At the mouth of a gas spring's tube, one piece has to guide the rod and carry the seals. That piece is yours; we build 20,000 springs a year.

The tube's bore is 25 mm and the rod is 10 mm f7. On the oil side the piece rests against a flat steel ring with a 12 mm hole, which may also close a seal's groove. On the outside it rests against a flat steel washer with a 10.5 mm hole. Up to 18 mm is free between the two.

Bought parts to house:
- U-cup 10 x 18 x 5 mm, in a groove 6 mm long
- lined bush 10 x 12 x 10 mm, pressed in
- O-ring 20 x 2.5 mm against the tube

Oil pressure peaks at 165 bar and drives the piece against the washer with 6.8 kN.

Three bought parts set most of this shape; their order along the axis is the choice. The U-cup goes on the oil side in an open counterbore, 18 mm across and 6 mm deep, which the steel ring closes. The bush follows in a 12 mm bore, 10 mm long. Together they make the piece 16 mm long.

The O-ring groove is centred 10.5 mm from the oil side, over the bush. There the wall under its 20.8 mm root is (20.8 - 12) / 2 = 4.4 mm; over the U-cup it would be 1.4 mm. The groove is 3.3 mm wide and squeezes the ring 16%.

Turned 6061-T6 is strong enough: 6,800 N on the 227 mm² under the O-ring groove is 30 MPa. The outside is 24.85 mm, leaving 0.075 mm a side in the tube. Chamfers of 0.3 mm lead in the guide, the U-cup and the bush.

CAD program (CadQuery, mm):

```python
"""Rod guide."""

import cadquery as cq

TUBE_D = 28
GUIDE_D, GUIDE_RING_AT = 24.85, 10.5
SEAL_D = 18
SEAL_GROOVE = 6
LINER_D, LINER_L = 12, 10  # wrapped bush 10 x 12 x 10
GUIDE_L = SEAL_GROOVE + LINER_L
RING_ROOT = 20.8
RING_GROOVE = 3.3
EDGE = 0.3

groove = (
    cq.Workplane("XY", origin=(0, 0, GUIDE_RING_AT - RING_GROOVE / 2))
    .circle(TUBE_D / 2)
    .circle(RING_ROOT / 2)
    .extrude(RING_GROOVE)
)

liner_rim = cq.selectors.BoxSelector(
    (-LINER_D / 2 - 1, -LINER_D / 2 - 1, SEAL_GROOVE - 1),
    (LINER_D / 2 + 1, LINER_D / 2 + 1, SEAL_GROOVE + 1),
    boundingbox=True,
)

guide = (
    cq.Workplane("XY")
    .circle(GUIDE_D / 2)
    .extrude(GUIDE_L)
    .cut(groove)
    .faces("<Z")
    .workplane()
    .cboreHole(LINER_D, SEAL_D, SEAL_GROOVE)
)
guide = guide.faces("<Z").edges().chamfer(EDGE)
guide = guide.edges(liner_rim).chamfer(EDGE)

result = guide
```
